An Arduino Uno with a shield on top needs a dry home inside a soft swimming robot. You're doing the lower box; the lid is 12.5 mm deep and closes on a gasket gap of 1.5 mm. Box and lid together fill 39 mm between two floats, and the body's pocket is 84.6 x 64.6 mm.

From the box's centre, the board's 3.2 mm holes are at (-19.0, -24.1), (33.0, -19.1), (33.0, 8.9) and (-17.8, 24.1). Beside the last one are solder joints 1.6 mm across, the nearest 3.3 mm away; joints hang 2 mm below the board. The lid's M2.5 screws are at (±38, ±28). Leads leave through a rubber seal in the wall at Y -32, which needs an opening 33 wide and 5 deep from the rim, centred at X 1. If the hull leaks, up to 5 kPa of sea water reaches the box. Two a year.

For two boxes a year I print it in ABS, on its floor, with solid 2 mm walls. Printed layers can still weep at 5 kPa, so I brush the outside with a thin coat of epoxy, all but the rim and the notch. Before the board goes in, I hold the closed box 0.5 m under water for an hour with its seal and leads fitted, the leads' outer ends sealed, and dry paper inside; the paper must stay dry. It measures 84 x 64 x 25 mm with 4 mm corners, which fills the height that the lid and gap leave and gives 0.3 mm of play all round. About 0.1 mm of epoxy leaves 0.2 mm of that, and in height the soft hull yields to it.

The board stands 4 mm above the inner floor, so its 2 mm joints clear. Three holes get 7 mm bosses with heat-set M2.5 inserts. The inserts' holes are 5 mm deep and leave 1 mm of floor. At 5 kPa the 80 x 60 mm floor bends with about 0.43 x 0.005 x 60² / 2² = 1.9 MPa; 1 mm alone would see four times that, about 8 MPa, and ABS printed flat bears about 30. The epoxy seals it too. At the fourth, a 7 mm boss would reach 3.5 mm and press on the nearest solder joint, which starts 2.5 mm away. There I use a 4.4 mm post, with a 2.8 mm peg that locates the board without a screw.

Four corner bosses, merged with the walls, take the lid's inserts. The seal's notch is cut into the rim, so the leads drop in from above with their seal.

CAD program (build123d, mm):

```python
"""Electronics box."""

import math
from build123d import *

LEFT, RIGHT = 1, -1
SIDES = (LEFT, RIGHT)
ON_FLOOR = (Align.CENTER, Align.CENTER, Align.MIN)
BOX_L, BOX_W, BOX_H, BOX_WALL, BOX_R = 84, 64, 25, 2, 4
BOX_SCREWS = (BOX_L - 2 * BOX_R, BOX_W - 2 * BOX_R)
BOSS_D = 7
INSERT_HOLE = 3.5
INSERT_L = 4
SEAL_X = 1
SEAL_L = 33
SEAL_H = 5
PCB_T = 1.6
UNO_HOLES = [(13.97, 2.54), (66.04, 7.62), (66.04, 35.56)]  # these three are screwed
UNO_PEG_AT, UNO_POST_D, UNO_PEG_D = (15.24, 50.8), 4.4, 2.8  # the fourth has pins 3.3 away: it sits on a slim post, over a peg
UNO_AT = (-33, -26.67, 6)


def slab(face, low, high):
    with BuildPart() as part:
        extrude(Pos(0, 0, low) * face, high - low, dir=(0, 0, 1))
    return part.part


def uno_bosses():
    return [(x + UNO_AT[0], y + UNO_AT[1]) for x, y in UNO_HOLES]


def box_screws():
    return [(i * BOX_SCREWS[0] / 2, j * BOX_SCREWS[1] / 2) for i in SIDES for j in SIDES]


def box_room():
    with BuildSketch() as room:
        Rectangle(BOX_L - 2 * BOX_WALL, BOX_W - 2 * BOX_WALL)
        with Locations(*box_screws()):
            Circle(BOSS_D / 2, mode=Mode.SUBTRACT)
        fillet(room.vertices(), 1)
    return room.sketch.face()


with BuildPart() as box:
    with BuildSketch():
        RectangleRounded(BOX_L, BOX_W, BOX_R)
    extrude(amount=BOX_H)
    chamfer(box.edges().group_by(Axis.Z)[0], 0.6)
    add(slab(box_room(), BOX_WALL, BOX_H), mode=Mode.SUBTRACT)
    with Locations(*uno_bosses()):
        Cylinder(BOSS_D / 2, UNO_AT[2], align=ON_FLOOR)
    with Locations(Vector(UNO_PEG_AT) + Vector(UNO_AT[:2])):
        Cylinder(UNO_POST_D / 2, UNO_AT[2], align=ON_FLOOR)
        Cylinder(UNO_PEG_D / 2, UNO_AT[2] + PCB_T, align=ON_FLOOR)
    chamfer(box.edges().filter_by(GeomType.CIRCLE).filter_by(lambda edge: math.isclose(edge.radius, UNO_PEG_D / 2)).sort_by(Axis.Z)[-1], 0.4)
    with Locations(*[(x, y, UNO_AT[2]) for x, y in uno_bosses()], *[(x, y, BOX_H) for x, y in box_screws()]):
        Hole(INSERT_HOLE / 2, INSERT_L + 1)
    with Locations((SEAL_X, -BOX_W / 2, BOX_H)):
        Box(SEAL_L, 3 * BOX_WALL, 2 * SEAL_H, mode=Mode.SUBTRACT)

result = box.part
```
